Please design the idler gear for a slide conveyor. Two of them sit side by side, 48 between centres, and mesh with each other, so that the two conveyor screws turn opposite ways. Each also meshes with PA6 pinions of 20 teeth at 34 centres. All teeth are module 1 with a 20° pressure angle, and the pinions' are 6 wide. Each pair should have 0.2 backlash.

The idler turns on a fixed stainless stud. The journal is 5.9 in diameter and 6.3 long, between a shoulder 10 across and a clip 9 across. Nobody will oil it.

It turns at about 0.4 rpm. If a slide jams, each mesh carries up to 20 N, and two together load the journal with about 40 N. The gears run indoors at 15 to 30 °C, near methanol vapour. Two a machine makes 2,000 a year.

Two equal gears at 48 centres in module 1 have 48 teeth each, and that also suits the 20-tooth pinions: (48 + 20)/2 = 34.

Acetal runs dry on steel, so the gear needs no bush. The bore is 6.1, which gives 0.2 of play on the journal, and the pressure at a jam is only 40/(5.9 × 6) = 1.1 MPa. The gear is 6 wide, like the pinions' teeth, which leaves 0.3 of end play between shoulder and clip.

With 2,000 a year, moulding is cheaper than cutting teeth. A solid disc 6 thick would sink and warp as it cools, so a recess 3 deep, from 11 to 40 across, thins the web to 3. The rim below the teeth is 2.75 and the hub wall 2.45, all close to each other.

Each tooth is 0.1 thin, so a pair has the 0.2 backlash asked for.

The model, in CadQuery:

```python
"""Idler."""

from math import acos, cos, degrees, pi, radians, sin, tan
import cadquery as cq


def polar(r, angle):
    return r * cos(radians(angle)), r * sin(radians(angle))


SHAFT_D = 6
IDLER = 48
GEAR_W = 6
BACKLASH = 0.2


def gear_outline(teeth):
    """Involute teeth of module 1 at 20 degrees."""
    base = teeth / 2 * cos(radians(20))

    def half_tooth(r):
        slant = acos(min(base / r, 1))
        return degrees((pi / 2 - BACKLASH / 2) / teeth + tan(radians(20)) - radians(20) - tan(slant) + slant)

    radii = teeth / 2 - 1.25, teeth / 2, teeth / 2 + 1
    outline = cq.Workplane("XY").moveTo(*polar(radii[0], -half_tooth(radii[0])))
    for n in range(teeth):
        up, down, following = [
            [polar(r, k * 360 / teeth + side * half_tooth(r)) for r in radii]
            for k, side in ((n, -1), (n, 1), (n + 1, -1))
        ]
        outline = (
            outline.threePointArc(up[1], up[2])
            .lineTo(*down[2])
            .threePointArc(down[1], down[0])
        )
        if n < teeth - 1:
            outline = outline.lineTo(*following[0])
    return outline.close()


result = (
    gear_outline(IDLER)
    .extrude(GEAR_W)
    .faces(">Z")
    .workplane(origin=(0, 0, 0))
    .hole(SHAFT_D + 0.1)
    .faces(">Z")
    .workplane(origin=(0, 0, 0))
    .circle(40 / 2)
    .circle(11 / 2)
    .cutBlind(-3)
)
```
